A trowel carrier at one end of a pipe lining machine is turned from the other end, through a hollow feed screw. Distances are from the shaft's head end.

- Carrier hub: bore 30, from 6 to 66, key 8 × 7 × 40.
- Seal and bronze bush, both for 30 mm, from 70 to 97. The next support is the reducer's 30 mm hollow shaft, key centred at 1690.
- The screw between them has a 35 mm bore and turns independently.
- Inside runs a 12 mm pull rod in two 12 × 18 × 20 bushes, at 103 to 123 and at the far end, 1888. Its 6 mm cross pin must be guided, and stopped, between 1774 and 1857.
- A collar's two opposite M6 screws grip at 1879.
- Torque 110 N m at peak, 28 rpm. The shaft must slide in from the rear.

Sag decides whether this shaft can run free inside the screw. A 30 × 17 mm tube with its rod weighs 0.046 N/mm. Over the 1,603 mm between bush and reducer it sags about 0.5 mm, and the screw leaves 2.5 mm all round.

Precision tube in S355 already has the form. It is cut to length and ground centreless to 29.97 over its whole length, so it slides through reducer and bush. The 17 mm bore clears the rod and is reamed to 18 for its bushes.

The hub's keyway lies over the front reamed bore and leaves a 2 mm wall. At 110 N m the shear there is about 110,000 / (2 × 452 × 2) = 61 MPa, which S355 carries.

A slot 89 × 6.2 mm goes right through near the rear end. It guides the cross pin, and its ends are the stops. It lies behind the reducer, where no trowel torque passes. Two dimples take the collar's screws.

CAD program (build123d, mm):

```python
"""Trowel shaft. Ground tube, which slides through its reducer and the head bush. The ends of its slot stop the pull rod.

The shaft lies along z, with its head end at z = -288: a distance from the head end is z + 288.
"""

import math
from build123d import *

TAP_DRILL = {4: 3.3, 5: 4.2, 6: 5, 8: 6.8, 10: 8.5, 12: 10.2}
PITCH = {4: 0.7, 5: 0.8, 6: 1, 8: 1.25, 10: 1.5, 12: 1.75}
SHAFT_D = 30
SHAFT_BORE = 17
SHAFT_Y = (-288, 1600)
SHAFT_KEY_Y = -248
WORM_Y = 1402
SHAFT_PLAY = 0.03  # f7
ROD_BUSH_D = 18
ROD_BUSH_L = 20
ROD_BUSH_Y = -185
KEEPER_Z = (-18, 101)
PULL_TRAVEL, PULL_BACK, GUIDE_PIN_D, GUIDE_PIN_Y = 79, 4, 6, 1565
X = Vector(1, 0, 0)
Z = Vector(0, 0, 1)
UP = (Align.CENTER, Align.CENTER, Align.MIN)


def polar(r, angle):
    return Vector(r * math.cos(math.radians(angle)), r * math.sin(math.radians(angle)))


def chamfered(profile):
    """Corners (radius, z) of a turned section, from rows of (diameter, z) or (diameter, z, chamfer)."""
    points = [Vector(row[0] / 2, row[1]) for row in profile]
    out = []
    for k, (row, p) in enumerate(zip(profile, points)):
        near = (points[k - 1], points[(k + 1) % len(points)])
        out += [p + (q - p).normalized() * row[2] for q in near] if len(row) > 2 else [p]
    return [(p.X, p.Y) for p in out]


def section(profile):
    """Half section of a turned piece, to revolve about Z."""
    with BuildSketch(Plane.XZ) as half:
        Polygon(*chamfered(profile), align=None)
    return half.sketch


def holes(points, along, d, depth, kind="drill", blind=False, pitch=None, sink=0):
    """Holes that start at the points. kind: drill, ream, bore or tap; a blind thread is drilled three pitches deeper; sink: across a countersink."""
    return [dict(at=Vector(p), along=Vector(along), d=d, depth=depth, kind=kind, blind=blind, pitch=pitch or PITCH.get(d), sink=sink) for p in points]


def drill(rows):
    """Cuts a table of holes into the piece that is being built."""
    for row in rows:
        lead = 0 if row["blind"] else 1
        with Locations(Plane(row["at"] - row["along"], z_dir=row["along"])):
            Cylinder(row["d"] / 2, row["depth"] + 1 + lead, align=UP, mode=Mode.SUBTRACT)
            if row["kind"] == "tap" and row["blind"]:
                Cylinder(TAP_DRILL[row["d"]] / 2, row["depth"] + 1 + 3 * row["pitch"], align=UP, mode=Mode.SUBTRACT)
            if row["sink"]:
                Cone(row["sink"] / 2 + 1, 1, row["sink"] / 2, align=UP, mode=Mode.SUBTRACT)


def radial(angles, r, z, d, depth, kind="drill", **more):
    return [h for a in angles for h in holes([polar(r, a) + Z * z], polar(-1, a), d, depth, kind, **more)]


def keyway(z, length, width, floor):
    """Cuts a round-ended keyway along Z into the +X side of the shaft that is being built."""
    with BuildSketch(Plane((floor, 0, z), x_dir=Z, z_dir=X)) as slot:
        SlotOverall(length, width)
    extrude(slot.sketch, amount=2 * width, mode=Mode.SUBTRACT)


SHAFT_GROUND = SHAFT_D - SHAFT_PLAY
SHAFT_KEY = (8, 7, 40, 4)  # DIN 6885 A: width, height, length, depth in the shaft
GUIDE_SLOT = (GUIDE_PIN_Y + (PULL_BACK - PULL_TRAVEL) / 2, PULL_BACK + PULL_TRAVEL + GUIDE_PIN_D, GUIDE_PIN_D + 0.2)  # middle, length, width
SHAFT_HOLES = (holes([(0, 0, SHAFT_Y[0])], Z, ROD_BUSH_D, ROD_BUSH_Y + ROD_BUSH_L - SHAFT_Y[0] + 2, "ream", blind=True)
               + holes([(0, 0, SHAFT_Y[1])], -Z, ROD_BUSH_D, ROD_BUSH_L + 2, "ream", blind=True))
KEEPER_SCREW_ANGLES, KEEPER_SCREW_Y, DIMPLE_DEPTH = (90, 270), SHAFT_Y[1] + KEEPER_Z[0] / 2, 3
SHAFT_DIMPLES = radial(KEEPER_SCREW_ANGLES, SHAFT_D / 2, KEEPER_SCREW_Y, 6.2, DIMPLE_DEPTH, blind=True)
TROWEL_SHAFT = [(SHAFT_BORE, SHAFT_Y[0]), (SHAFT_GROUND, SHAFT_Y[0], 1), (SHAFT_GROUND, SHAFT_Y[1], 1), (SHAFT_BORE, SHAFT_Y[1])]

with BuildPart() as shaft:
    revolve(section(TROWEL_SHAFT), Axis.Z)
    for y in (SHAFT_KEY_Y, WORM_Y):
        keyway(y, SHAFT_KEY[2], SHAFT_KEY[0], SHAFT_D / 2 - SHAFT_KEY[3])
    with BuildSketch(Plane(Z * GUIDE_SLOT[0], x_dir=Z, z_dir=X)):
        SlotOverall(*GUIDE_SLOT[1:])
    extrude(amount=SHAFT_D, both=True, mode=Mode.SUBTRACT)
    drill(SHAFT_HOLES + SHAFT_DIMPLES)

result = shaft.part
```
